Rising plate of a warehouse vehicle's lift. Datum: centre, x left, y rearward; angles from x.

- Four lift nuts, 45° + 90°, circle 390: thrust bearings 35 x 52 below, necks 35, ball bearings 47 x 7 flush on top. Worst corner 4.1 kN.
- Slewing ring on top: twelve M8, circle 226, from 15°; two 6 mm dowels at 0° and 180°.
- Gear hub below: pilot 50; four M6 at radius 47, 30° off x.
- Turning gearmotor below (0, 195): pilot 40, four M5 on 52, from 45°.
- Lift motor bracket below: M8 at (±26, -215), 6 mm dowels at (±10, -215).
- Guide sleeves at 67.5° and 247.5°, circle 390: pilot 38, three M6 on 54, the first outward, 1 mm float.
- M12 switch at 112.5°, circle 390.
- M5: (56, -200), (72, -200), (±22, ±38).
- Skirt, bore 467.6: four radial M4 from 10°, 6 below the top.
- 400 a year.

The slewing ring needs a flat seat and the gears need true centres, so this is a laser-cut S355 disc, faced on both sides from 15 mm stock to 13. Its seats, dowel holes and dowel slot are cut in the last set-up.

The ring's screws lie 82 mm inside the nuts. At the worst corner, 4,100 x 82 = 336 N m bends a strip about 160 mm wide, which is 4,500 mm³: 75 MPa.

At each nut a 40 mm hole clears the neck. The ball bearing's seat is 7 mm deep from above, and the 6 mm left below backs the thrust bearing.

One ring dowel has a round hole and the other a slot, so pitch error can't jam them. The guide sleeves' holes are 1 mm large, so that each sleeve finds its post before it is tightened. Two curved openings lie at 0° and 180°. The rim, 467 mm across, takes the skirt's screws.

The part in CadQuery (millimetres):

```python
"""Lift plate."""

import math
import cadquery as cq

LIFT_M = 2
DISC_TEETH = 160
SLEEVE_TEETH = 35
LIFT_TEETH = 18
LIFT_R = LIFT_M * (DISC_TEETH + SLEEVE_TEETH) / 2
LIFT_MOTOR_Y = -LIFT_M * (DISC_TEETH + LIFT_TEETH) / 2
PLATE_T = 13
PLATE_D = 467
NECK_HOLE = 40
RADIAL = (35, 47, 7)
DISC_HUB_PILOT = 50
GUIDE_ANGLE = 67.5
GUIDE_PILOT = 38
GUIDE_PCD = 54
GUIDE_FLOAT = 1  # on the diameter: each guide sleeve finds its post before its screws are tightened
BRACKET_BACK = -50
BRACKET_WALL = -24
FLAG_X = 64
FLAG_Y = -217
SKIRT_PHASE = 10
TURN_M, RING_TEETH, TURN_TEETH = 2.5, 136, 20
TURN_MOTOR_Y = TURN_M * (RING_TEETH + TURN_TEETH) / 2
RING_INNER_PCD = 226
HOME_ANGLE = 112.5
SMALL_PILOT = 40
SMALL_PCD = 52
CAMERA_BOLTS = (22, 38)
METRIC = {3: (0.5, 3.4, 5.5, 2.5), 4: (0.7, 4.5, 7, 3), 5: (0.8, 5.5, 8.5, 4), 6: (1, 6.6, 10, 5), 8: (1.25, 9, 13, 6), 10: (1.5, 11, 16, 8)}
COUNTERBORE = {5: (10, 5.5), 6: (11, 6.5), 8: (15, 9)}
EDGE = 0.5  # lead-in chamfer
SLIP = 0.03
DOWEL_GRIP = 0.02
DOWEL, DOWEL_SLOT = (6, 20), 2  # of two dowels, one locates in a hole; the other only clocks, in a slot that points to the first


def polar(r, angle):
    return r * math.cos(math.radians(angle)), r * math.sin(math.radians(angle))


def ring(pcd, count, phase=0, about=(0, 0)):
    return [(about[0] + x, about[1] + y) for x, y in (polar(pcd / 2, phase + 360 * k / count) for k in range(count))]


def four(x, y, about=(0, 0)):
    return [(about[0] + i * x, about[1] + j * y) for j in (-1, 1) for i in (-1, 1)]


def pair(x, y, about=(0, 0)):
    return [(about[0] - x, about[1] - y), (about[0] + x, about[1] + y)]


SCREW_ANGLES, GUIDE_ANGLES = (45, 135, 225, 315), (GUIDE_ANGLE, GUIDE_ANGLE + 180)
SCREWS, GUIDES = [polar(LIFT_R, a) for a in SCREW_ANGLES], [polar(LIFT_R, a) for a in GUIDE_ANGLES]
DISC_HUB_BOLTS = four(*polar(47, 30))
BRACKET_MID = (BRACKET_BACK + BRACKET_WALL) / 2
BRACKET_BOLTS, BRACKET_DOWELS = pair(26, 0, (0, BRACKET_MID)), pair(10, 0, (0, BRACKET_MID))
FLAG_BOLTS = pair(8, 0, (FLAG_X, FLAG_Y + 17))


def moved(points, y):
    return [(p[0], p[1] + y) for p in points]


SKIRT_BOLT = 6  # below the top of the plate that carries it
RING_DOWELS = ring(RING_INNER_PCD, 2, 0)
GUIDE_BOLTS = [p for a, at in zip(GUIDE_ANGLES, GUIDES) for p in ring(GUIDE_PCD, 3, a, at)]

# Bearing seats, pilots and dowel seats, all with a lead-in at the top
plate = (
    cq.Workplane("XY", origin=(0, 0, PLATE_T))
    .circle(PLATE_D / 2)
    .extrude(-PLATE_T)
    .pushPoints(SCREWS)
    .cboreHole(NECK_HOLE, RADIAL[1], RADIAL[2])
    .pushPoints([(0, 0)])
    .hole(DISC_HUB_PILOT)
    .pushPoints([(0, TURN_MOTOR_Y)])
    .hole(SMALL_PILOT)
    .pushPoints(moved(BRACKET_DOWELS, LIFT_MOTOR_Y))
    .hole(DOWEL[0] - DOWEL_GRIP)
    .pushPoints(RING_DOWELS[:1])
    .hole(DOWEL[0] + SLIP)
    .pushPoints(RING_DOWELS[1:])
    .slot2D(DOWEL_SLOT + DOWEL[0] + SLIP, DOWEL[0] + SLIP)
    .cutBlind(-PLATE_T)
    .faces(">Z")
    .edges()
    .filter(lambda e: e.Length() < PLATE_D)
    .chamfer(EDGE)
)

# Guides, screw holes and taps
plate = (
    plate.pushPoints(GUIDES)
    .hole(GUIDE_PILOT + GUIDE_FLOAT)
    .pushPoints([polar(LIFT_R, HOME_ANGLE)])
    .hole(12.5)
    .pushPoints(DISC_HUB_BOLTS)
    .hole(METRIC[6][1])
    .pushPoints(moved(BRACKET_BOLTS, LIFT_MOTOR_Y))
    .hole(METRIC[8][1])
    .pushPoints(ring(SMALL_PCD, 4, 45, (0, TURN_MOTOR_Y)))
    .cboreHole(METRIC[5][1], *COUNTERBORE[5])
    .pushPoints(GUIDE_BOLTS)
    .hole(6 + GUIDE_FLOAT)
    .pushPoints(ring(RING_INNER_PCD, 12, 15))
    .hole(8)
    .pushPoints(FLAG_BOLTS + four(*CAMERA_BOLTS))
    .hole(5)
)

# Arc-shaped windows
for a in (0, 180):
    inner, outer = 176 - 64 / 2, 176 + 64 / 2
    window = (
        cq.Workplane("XY")
        .moveTo(*polar(outer, a - 18))
        .threePointArc(polar(outer, a), polar(outer, a + 18))
        .tangentArcPoint(polar(inner, a + 18), relative=False)
        .threePointArc(polar(inner, a), polar(inner, a - 18))
        .tangentArcPoint(polar(outer, a - 18), relative=False)
        .close()
        .extrude(PLATE_T)
    )
    plate = plate.cut(window)

# For the screws of a skirt
pitch = METRIC[4][0]
for a in range(SKIRT_PHASE, 360, 90):
    rim = cq.Plane(origin=(*polar(PLATE_D / 2, a), PLATE_T - SKIRT_BOLT), xDir=(0, 0, 1), normal=(*polar(1, a), 0))
    thread = cq.Workplane(rim).circle(4 / 2).extrude(-9)
    core = cq.Workplane(rim).circle(round(4 - pitch, 1) / 2).extrude(-(9 + 3 * pitch))
    plate = plate.cut(thread).cut(core)

result = plate
```
